One gear in our printer passes the motor's turn on to a wire drum, and to the feed shaft when a clutch closes. Use the feed shaft's axis as datum, with z = 0 at the gear's clutch side.

- Motor pinion: acetal, module 0.5, 14 teeth, 16.6 mm away. Forty steps of 3.75° must turn the gear 40.4°.
- Drum gear: acetal, 37 teeth shifted out by 0.3 module, 22.35 mm away, z 0 to 4. Tooth load about 1.4 N.
- The gear runs loose on the clutch's 7 mm steel sleeve; a ring on the shaft stands at z 4.2.
- The clutch's armature drives through two 2 mm pins, 6.5 mm either side of the axis, which reach 2 mm into the gear and must slide in it.

It turns whenever the printer prints, unlubricated. 50,000 a year.

The step ratio gives the teeth: 14 × 40 × 3.75 / 40.4 = 52, at module 0.5. Both neighbours are acetal, so I mould this one in PA6, since unlike plastics wear each other less when they run dry.

The face is 4 mm wide, matching the drum's gear and leaving 0.2 mm to the ring. At 1.4 N the teeth see only about 2 MPa, so strength doesn't decide anything.

A solid disc 4 mm thick would shrink unevenly and pull the teeth out of round. An annular recess on the side away from the clutch leaves a web of 1.8 mm, a rim of 1.7 mm under the teeth and a hub wall of 1.6 mm. The hub keeps the full 4 mm of bearing on the sleeve, with a 7.2 mm bore. Two 2.1 mm holes through the web take the armature's pins with room to slide.

The part in FreeCAD (millimetres):

```python
"""Feed gear."""

from math import acos, cos, degrees, pi, radians, sin, tan
import FreeCAD as App
import Part
from FreeCAD import Vector

MODULE = 0.5
FEED_GEAR = 52
GEAR_FACE = 4


def polar(r, angle):
    return Vector(r * cos(radians(angle)), r * sin(radians(angle)), 0)


def teeth(module, count, width):
    """Involute teeth of 20 degrees, thinned for backlash; the first points along x."""
    pitch = module * count / 2
    base, tip, root = pitch * cos(radians(20)), pitch + module, pitch - 1.25 * module

    def involute(r):
        return degrees(tan(acos(min(base / r, 1))) - acos(min(base / r, 1)))

    def half(r):
        return degrees((pi / 2 - 0.15) / count) + involute(pitch) - involute(r)

    outline = []
    for k in range(count):
        angle = 360 * k / count
        rise = [polar(r, angle - half(r)) for r in (root, pitch, tip)]
        fall = [polar(r, angle + half(r)) for r in (root, pitch, tip)]
        following = polar(root, 360 * ((k + 1) % count) / count - half(root))
        outline += [
            Part.Arc(*rise).toShape(),
            Part.LineSegment(rise[2], fall[2]).toShape(),
            Part.Arc(fall[2], fall[1], fall[0]).toShape(),
            Part.LineSegment(fall[0], following).toShape(),
        ]
    return Part.Face(Part.Wire(outline)).extrude(Vector(0, 0, width))


CLUTCH_LUGS = [(-6.5, 0), (6.5, 0)]

# idler for the drum, and input of the clutch
recess = Part.makeCylinder(10.7, GEAR_FACE - 1.8, Vector(0, 0, 1.8)).cut(
    Part.makeCylinder(5.2, GEAR_FACE - 1.8, Vector(0, 0, 1.8))
)
gear = teeth(MODULE, FEED_GEAR, GEAR_FACE).cut(recess)
gear = gear.cut(Part.makeCylinder(7.2 / 2, GEAR_FACE + 2, Vector(0, 0, -1)))
for x, y in CLUTCH_LUGS:
    gear = gear.cut(Part.makeCylinder(2.1 / 2, GEAR_FACE + 2, Vector(x, y, -1)))

result = gear
Part.show(result)
```
